A lifting platform rises 70 mm, and two inductive switches on the frame must each change state 8 mm before an end of that stroke. This part moves with the platform and triggers them. Measured from the platform's flat underside when it is down, the switches' axes lie 40 and 94 mm below, one above the other. They are 12 mm in diameter, sense steel at up to 4 mm, and look horizontally inward. Two M5 threads in the underside lie 18 and 31 mm inboard of the switches' faces, in line with their axes. The only load is the part's own weight. It works indoors, in some dust, and 300 are needed a year.

An inductive switch gets its full range only on steel, so the flag is 3 mm DC01 sheet, laser cut, bent once to an L and zinc plated.

One edge serves both switches. The leg hangs 102 mm below the platform. Its lower edge leaves the lower switch after 102 − 94 = 8 mm of rise, and the upper one after 102 − 40 = 62 mm, which is 8 mm before the top.

The leg's face runs 2 mm from the switches, half their range. It is 30 mm wide, so a 12 mm switch has 9 mm to spare on each side.

The foot is 37 mm long, with 5.5 mm holes at 16 and 29 mm from the leg's face. The nearer hole starts 7 mm beyond the bend, so both screw heads sit on flat sheet.

The part in CadQuery (millimetres):

```python
"""Limit flag."""

import cadquery as cq

SHEET_T = 3
PLATFORM_Z = 180
SWITCH_Y = -68
FLAG_X = 153
FLAG_Z = 78
FLAG_W = 30
FLAG_BOLTS = [(FLAG_X - x, SWITCH_Y) for x in (16, 29)]
CLEAR = {3: 3.4, 4: 4.5, 5: 5.5, 6: 6.6, 8: 9}

FLAG_L = 37
BEND_R = 2 * SHEET_T  # outside of the bend; the inner radius is SHEET_T

flag = (
    cq.Workplane("XZ")
    .moveTo(0, FLAG_Z - PLATFORM_Z)
    .lineTo(0, -BEND_R)
    .tangentArcPoint((BEND_R, 0), relative=False)
    .lineTo(FLAG_L, 0)
    .lineTo(FLAG_L, -SHEET_T)
    .lineTo(BEND_R, -SHEET_T)
    .tangentArcPoint((SHEET_T, -BEND_R), relative=False)
    .lineTo(SHEET_T, FLAG_Z - PLATFORM_Z)
    .close()
    .extrude(FLAG_W / 2, both=True)
)

bolt_holes = (
    cq.Workplane("XY")
    .pushPoints([(FLAG_X - x, 0) for x, _ in FLAG_BOLTS])
    .circle(CLEAR[5] / 2)
    .extrude(-SHEET_T)
)

result = flag.cut(bolt_holes)
```
